- Keeps chips out of the coolant tank of a drilling machine, at each of two drains in its base.
- Each drain is a round recess, 94 mm across, with a flat floor 44 mm below the base's top. A 70 mm hole leads down from the middle of that floor.
- Up to 12 l/min of water-based coolant may reach one drain. It may stand no more than 40 mm above the recess floor.
- Chips larger than 6 mm must stay out.
- The operator lifts it out with a wire hook to clean below it.
- 600 a year.

A loose disc is enough, since gravity holds it on the ledge round the hole. I cut it by laser from 2 mm steel sheet and paint it against the coolant. At 92 mm across it drops into the 94 mm recess with 1 mm all round, and even pushed to one side it still rests on 10 mm of ledge.

The 5 mm holes stop the chips named. There are 25: one in the middle, 8 on a 28 mm circle and 16 on 54 mm, all inside the 70 mm opening. Together they open 490 mm². If all 12 l/min comes to one drain, the coolant passes at 0.41 m/s, which takes a head of about 23 mm. With the sheet's thickness the level is some 25 mm above the floor, so part of the holes can clog before the limit is reached.

CAD program (CadQuery, mm):

```python
"""Strainer."""

import cadquery as cq

STRAINER_HOLE, STRAINER_RINGS = 5, ((0, 1), (28, 8), (54, 16))  # diameter and count of each ring
DRAIN_D = 94
SHEET = 2

result = cq.Workplane("XY").circle((DRAIN_D - 2) / 2).extrude(SHEET)

for d, count in STRAINER_RINGS:
    holes = cq.Workplane("XY")
    if d > 0:
        holes = holes.polarArray(d / 2, 0, 360, count)
    result = result.cut(holes.circle(STRAINER_HOLE / 2).extrude(SHEET))
```
